An upright, closed 1.5 kW motor gives off 375 W. A fan on top of its shaft draws air through the cover's end grille and sends it out to the cover's wall, which turns it down along the housing.

Datum: the shaft's shoulder, heights toward the grille.
- Shaft: 19.98 mm with a flat 8.5 mm from the axis; shoulder 22.5 mm across. A circlip sits from +17 upward.
- Motor shield: its top is 3.5 mm below the datum. Four bolt heads on it reach +1.2, from 74 mm radius outward.
- Cover, inside: 84.8 mm radius up to +17.5, then a cone to 60.5 mm radius at +39.8.
- Speed: 3,450 rpm, without rattle or slip.
- 40 °C air with coolant mist.
- Quantity: 3,000 a year.

At 3,000 a year a moulded fan is one shot with no further work. Glass-filled polypropylene is light, stiff and unharmed by coolant mist.

Seven straight radial blades, 2.5 mm thick at the foot and 25 mm high, reach 144 mm diameter. The tips run at π x 0.144 x 57.5 = 26 m/s and clear the cover's cone by about 3 mm. A 116 mm disc closes the motor side, so the air comes from the grille. Near the hub the blades are only 15 mm high, below the hub's top, which leaves room to fit the circlip.

The hub is 17 mm long and fills the space between shoulder and circlip. Its D-shaped bore is 19.88 mm at mid-length, 0.1 mm tight on the shaft, and opens by 0.55 degrees toward both ends so that both mould halves release. The flat carries the torque even if the plastic's grip relaxes.

The hub is thickest beside the flat. That side lies between two blades, to avoid a lump that would sink. Blade roots are rounded with 1.25 mm.

CAD program (CadQuery, mm):

```python
"""Fan."""

import math

import cadquery as cq

PLAY = 0.05  # the bore's flat lies this much nearer the axis than the shaft's, so it sits tight
FAN_HUB_L = 17
END_D = 20
FAN_FLAT = 8.5
FAN_D, FAN_DISC_D, FAN_H, FAN_T, BLADES, FAN_BORE = 144, 116, 25, 2.5, 7, 19.88


def turned(*points):
    """A body of revolution through (r, z)."""
    return cq.Workplane("XZ").polyline(points).close().revolve(360, (0, 0, 0), (0, 1, 0))


def bore_section(z, growth):
    """The D of the bore at height z, grown all round."""
    r, flat = FAN_BORE / 2 + growth, FAN_FLAT - PLAY + growth
    y = math.sqrt(r**2 - flat**2)
    return (
        cq.Workplane("XY", origin=(0, 0, z))
        .moveTo(flat, y)
        .threePointArc((-r, 0), (flat, -y))
        .close()
        .val()
    )


hub = END_D / 2 + 3
fan = (
    cq.Workplane("XY")
    .polarArray((FAN_D + END_D) / 4, 180, 360, BLADES)  # the hub's thick side lies between two blades
    .rect((FAN_D - END_D) / 2, FAN_T)
    .extrude(FAN_H, taper=1)
)
fan = fan.cut(turned((0, FAN_HUB_L - 2), (hub + 5, FAN_HUB_L - 2), (FAN_D / 4, FAN_H), (0, FAN_H)))
disc = turned(
    (0, 0),
    (FAN_DISC_D / 2, 0),
    (FAN_DISC_D / 2 - 0.2, FAN_T),
    (hub + 0.3, FAN_T),
    (hub, FAN_HUB_L),
    (0, FAN_HUB_L),
)
fan = fan.union(disc.rotate((0, 0, 0), (0, 0, 1), 180))
fan = fan.edges(
    cq.selectors.BoxSelector((-40, -40, FAN_T - 0.1), (40, 40, FAN_H / 2))
).fillet(FAN_T / 2)  # blades, disc and hub run into each other

# drafted both ways from the waist that grips the shaft
draft = FAN_HUB_L / 2 * math.tan(math.radians(0.55))
bore = cq.Solid.makeLoft(
    [bore_section(0, draft), bore_section(FAN_HUB_L / 2, 0), bore_section(FAN_HUB_L, draft)],
    True,
)
fan = fan.cut(cq.Workplane(obj=bore))

result = fan
```
